- Floor and side walls of a battery system's control box, 36 kg complete. Live bars inside reach 934 V, and no 12 mm finger may get in.
- Datum: x from the middle, y back from the front, z up from the underside.
- Four corner posts, 40 mm square, inner faces at x ±220, y 0 to 40 and 700 to 740. Closed tubes join them at the sides, z 0 to 40.
- Equipment plate: 428 mm wide, y 78 to 640, underside at z 8, M4 screws at x −149 and 195, y 88 and 610. Studs hang below it to z 3.
- Lid: underside at z 163.5, out to x ±260, M4 screws at x ±248, y 140 and 600. Its rear wall, outer face at y 738, needs holding at the foot.
- Equipment plate and lid are earthed through the bare seats of their screws.
- A data cable leaves downward at x −115, y 42, in a grommet for a 16 mm hole.
- 2,000 a year.

At 2,000 a year a blanking die of its own wouldn't pay. The tray is punched from 2 mm DC01 with ordinary tools, folded, welded to the posts and tubes, and powder-coated with them. The equipment plate's four seats, the flange round the lid's threads and the threads themselves are masked and stay bare, because plate and lid are earthed there.

Floor and walls are one sheet, so there is no seam for a finger to find. The only hole through the floor, apart from the equipment plate's threads, is the 16 mm one that the grommet fills. Between the posts the walls fold outward at z 127 into top rails, which stiffen the long sides and end in a 20 mm flange under the lid. The lid's M4 threads are cut in that flange.

Four embossed seats lift the equipment plate 6 mm off the floor. Its studs hang 5 mm below it, so they clear the floor by 1 mm. The seats are tapped M4, which saves loose nuts.

At the rear the floor turns up in a 20 mm lip, which holds the foot of the lid's rear wall.

CAD program (FreeCAD, mm):

```python
"""Box tray: floor, side walls, top rails and rear lip. The closed tubes at the foot of its walls are separate parts."""

import math
import FreeCAD as App
import Part
from FreeCAD import Vector

FRAME_W = 520
FRAME_D = 740
SIDES = (-1, 1)
TUBE = 40
CASE_W = FRAME_W - 2 * TUBE
TOP_RAIL_H = 38
TRAY_T, LID_T, RAIL_FLANGE, REAR_LIP = 2, 1.5, 20, 20
BOX_H = 165
STRING_AT = {"plus": (-183, 83), "minus": (-115, 83)}
DECK_LIFT = 6
DECK_SEAT = 14
DECK_SCREWS = [(x, y) for x in (-149, 195) for y in (88, 610)]
BOX_LID_SCREWS = [(s * 248, FRAME_D / 2 + k * 230) for s in SIDES for k in SIDES]
GROMMET_AT = (STRING_AT["minus"][0], 42)
GROMMET_HOLE = 16


def strip(middle, t, r=None):
    """Section of sheet t thick along a middle line, with the inside radius r (or t) at each bend."""
    r = r or t
    points = [Vector(u, v, 0) for u, v in middle]
    ways = [(b - a).normalize() for a, b in zip(points, points[1:])]
    lefts = [Vector(-w.y, w.x, 0) * (t / 2) for w in ways]
    edges = []
    for side in SIDES:
        at = points[0] + lefts[0] * side
        for k, corner in enumerate(points[1:-1]):
            angle = ways[k].getAngle(ways[k + 1])
            reach = (r + t / 2) * math.tan(angle / 2)
            centre = corner + (ways[k + 1] - ways[k]) * ((r + t / 2) / math.sin(angle))
            start = corner - ways[k] * reach + lefts[k] * side
            edges.append(Part.LineSegment(at, start).toShape())
            at = corner + ways[k + 1] * reach + lefts[k + 1] * side
            halfway = centre + (corner - centre).normalize() * (start - centre).Length
            edges.append(Part.Arc(start, halfway, at).toShape())
        edges.append(Part.LineSegment(at, points[-1] + lefts[-1] * side).toShape())
    for k in (0, -1):
        edges.append(Part.LineSegment(points[k] - lefts[k], points[k] + lefts[k]).toShape())
    return Part.Face(Part.Wire(Part.sortEdges(edges)[0]))


def both_halves(half):
    """A middle line that is symmetric about its first coordinate's zero."""
    return [(-u, v) for u, v in reversed(half)] + half


def along_x(section, x0, x1):
    """Extrudes a section in (y, z) from x0 to x1."""
    section.Placement = App.Placement(Vector(x0, 0, 0), App.Rotation(Vector(1, 1, 1), 120))
    return section.extrude(Vector(x1 - x0, 0, 0))


def along_y(section, y0, y1):
    """Extrudes a section in (x, z) from y0 to y1."""
    section.Placement = App.Placement(Vector(0, y0, 0), App.Rotation(Vector(1, 0, 0), 90))
    return section.extrude(Vector(0, y1 - y0, 0))


def span(middle, size):
    return middle - size / 2, middle + size / 2


def pierce(shape, places, d, depth):
    """Round holes that reach depth to both sides of each place."""
    return shape.cut([Part.makeCylinder(d / 2, 2 * depth, Vector(*p) - Vector(0, 0, depth)) for p in places])


def emboss(shape, places, d, h, t, hole):
    """Round embosses with 45 degree walls and a hole, on the face of sheet t thick."""
    places = [Vector(*p) for p in places]
    shape = shape.multiFuse([Part.makeCone(d / 2 + h, d / 2, h, p) for p in places])
    shape = shape.cut([Part.makeCone(d / 2 + h, d / 2, h, p - Vector(0, 0, t)) for p in places])
    return shape.cut([Part.makeCylinder(hole / 2, h, p) for p in places])


WALL_X, RAIL_X = (CASE_W - TRAY_T) / 2, (FRAME_W - TRAY_T) / 2


def tray_shell(height, foot):
    """Floor, walls that rise from a foot and fold out into the top rails between the posts, and a rear lip."""
    t = TRAY_T
    under, top = height - TOP_RAIL_H + t / 2, height - LID_T - t / 2
    half = [*foot, (WALL_X, under), (RAIL_X, under), (RAIL_X, top), (FRAME_W / 2 - RAIL_FLANGE, top)]
    shell = along_y(strip(both_halves(half), t), TUBE, FRAME_D - TUBE)
    lip = strip([(FRAME_D - TUBE, t / 2), (FRAME_D - t / 2, t / 2), (FRAME_D - t / 2, REAR_LIP)], t)
    return shell.fuse(along_x(lip, *span(0, CASE_W - 4 * t - 2))).removeSplitter()


foot = (WALL_X, TRAY_T / 2)
tray = tray_shell(BOX_H, [foot])
channel = strip(both_halves([foot, (WALL_X, BOX_H - TOP_RAIL_H - 1.5 * TRAY_T)]), TRAY_T)
tray = tray.fuse(along_y(channel, 0, FRAME_D - 2 * TRAY_T - 1)).removeSplitter()
tray = emboss(tray, [(x, y, TRAY_T) for x, y in DECK_SCREWS], DECK_SEAT, DECK_LIFT, TRAY_T, 4)  # the deck's seats, tapped M4
tray = pierce(tray, [GROMMET_AT], GROMMET_HOLE, TRAY_T)
tray = pierce(tray, [(x, y, BOX_H - LID_T) for x, y in BOX_LID_SCREWS], 4, TRAY_T)

result = tray.removeSplitter()
Part.show(result)
```
